The rising claw of a crane pushes up a sliding tube; a piece on top of the tube must then release a microswitch and so stop the winch.

Datum: the tube's axis, at the top face of the block in which it slides.

- The tube, 7.95 mm in diameter, ends in a 6.04 mm spigot. The piece sits on it and also keeps the tube from dropping through the 8 mm bore.
- The switch's button stands 21 mm to the left and 2.9 mm behind the axis, 3 × 4 mm in size. Free, it rises 2.1 mm above the datum; at rest it must be held down level with it.
- A flat plate stands 8 mm behind the axis.
- The tube lifts 12 mm; a lever passes 18 mm above the datum.
- A spring holds the tube down with 2 N.
- The tube can turn, but the switch must always be met.
- 500 a year.

With the block's top and the pressed button at one level, a flat piece can rest on both. It is a 30 × 14.5 mm plate of DC01, laser cut and zinc plated.

It reaches 24 mm to the left, 1.5 mm past the button. Its long rear edge lies 7.5 mm behind the axis, so only 0.5 mm remains to the plate there. If the tube turns, a corner of the flag touches the plate within about 6°, and the button stays covered. No key or slot is needed.

The 6 mm hole is reamed, since a laser's edge is too rough for a press fit of 0.04 mm. A thickness of 3 mm gives that fit some length. With the 12 mm lift it takes 15 of the 18 mm below the lever.

CAD program (CadQuery, mm):

```python
"""Stop flag. It rests on the guide block and the switch's button. The rising claw lifts it, and the switch trips 11 before the end of the tube's lift; the winch runs on 5."""

import cadquery as cq

plate_t = 3
flag_outline = ((-24, 6), (-7, 7.5))
sleeve_spigot = 6

(x0, x1), (y0, y1) = flag_outline

flag = (
    cq.Workplane("XY", origin=(x0, y0, 0))
    .box(x1 - x0, y1 - y0, plate_t, centered=False)
    .edges("|Z")
    .fillet(1)
    .faces(">Z")
    .workplane(origin=(0, 0, 0))
    .hole(sleeve_spigot)
)

result = flag
```
